Two payload rails run under a drone's body, and each hangs at two points. This is the piece at each point.

Take the rail's axis as datum. The underside of the body plate is 12.5 mm above it. Two M2.5 screws come down through the plate, 5.5 mm to each side of the axis. The rail, 10 mm in diameter, sits in a bought rubber grommet, which keeps rotor vibration from the payload. The grommet's waist is 13 mm in diameter and 7 mm long, between two 15 mm flanges.

In all, 2.1 kg hangs from the rails. In a 3 g landing with the load at one end of the tray, beyond the hangers, count on 40 N downward at each of the two nearest. We use 400 a year, outdoors in dry weather.

The grommet settles the middle of the piece: a 13 mm hole in a body 7 mm thick, chamfered on both sides so that the rubber slips in. Round it stays a 3 mm wall, which makes the hanger 19 mm wide. At the hole's widest line, 40 N on 2 x 3 x 7 mm is 1 MPa, so strength is no concern for sintered PA12.

The sides run straight up to the plate and give the screws a flat seat. Threads cut in nylon would wear each time the hanger is taken off, so each screw gets a heat-set brass insert, 4 mm long, with another millimetre of depth for its tip. At 5.5 mm from the axis, 2 mm of nylon remains between the insert's hole and the grommet's.

It is printed lying flat, with its layers across the rail. The pull then runs within the layers and doesn't try to part them.

The model, in CadQuery:

```python
"""Rail hanger."""

import cadquery as cq

ARM_Z = 257
M2_5 = 2.5
INSERT_L, INSERT_WALL = 4, 0.5
PLATE_GAP = 28
PLATE_T = 1.5
FLOOR_Z = ARM_Z - PLATE_GAP / 2
BELLY_Z = FLOOR_Z - PLATE_T
LEAD_IN = 0.5
RAIL_Z = 229
HANGER_T = 7
HANGER_W = 19
HANGER_BORE = 13
HANGER_SCREW_Y = 5.5


def insert_holes(body, d, at):
    """Seats for heat-set inserts, down from the top face, with room for the screw's tip."""
    return (
        body.faces(">Z")
        .workplane(origin=(0, 0, 0))
        .pushPoints(at)
        .cboreHole(d + 0.2, d + 2 * INSERT_WALL, INSERT_L, depth=INSERT_L + 1)
    )


part = (
    cq.Workplane("YZ", origin=(-HANGER_T / 2, 0, 0))
    .moveTo(-HANGER_W / 2, BELLY_Z - RAIL_Z)
    .lineTo(-HANGER_W / 2, 0)
    .threePointArc((0, -HANGER_W / 2), (HANGER_W / 2, 0))
    .lineTo(HANGER_W / 2, BELLY_Z - RAIL_Z)
    .close()
    .moveTo(0, 0)
    .circle(HANGER_BORE / 2)
    .extrude(HANGER_T)
    .edges(cq.selectors.RadiusNthSelector(0))
    .chamfer(LEAD_IN)
)

result = insert_holes(part, M2_5, [(0, HANGER_SCREW_Y), (0, -HANGER_SCREW_Y)])
```
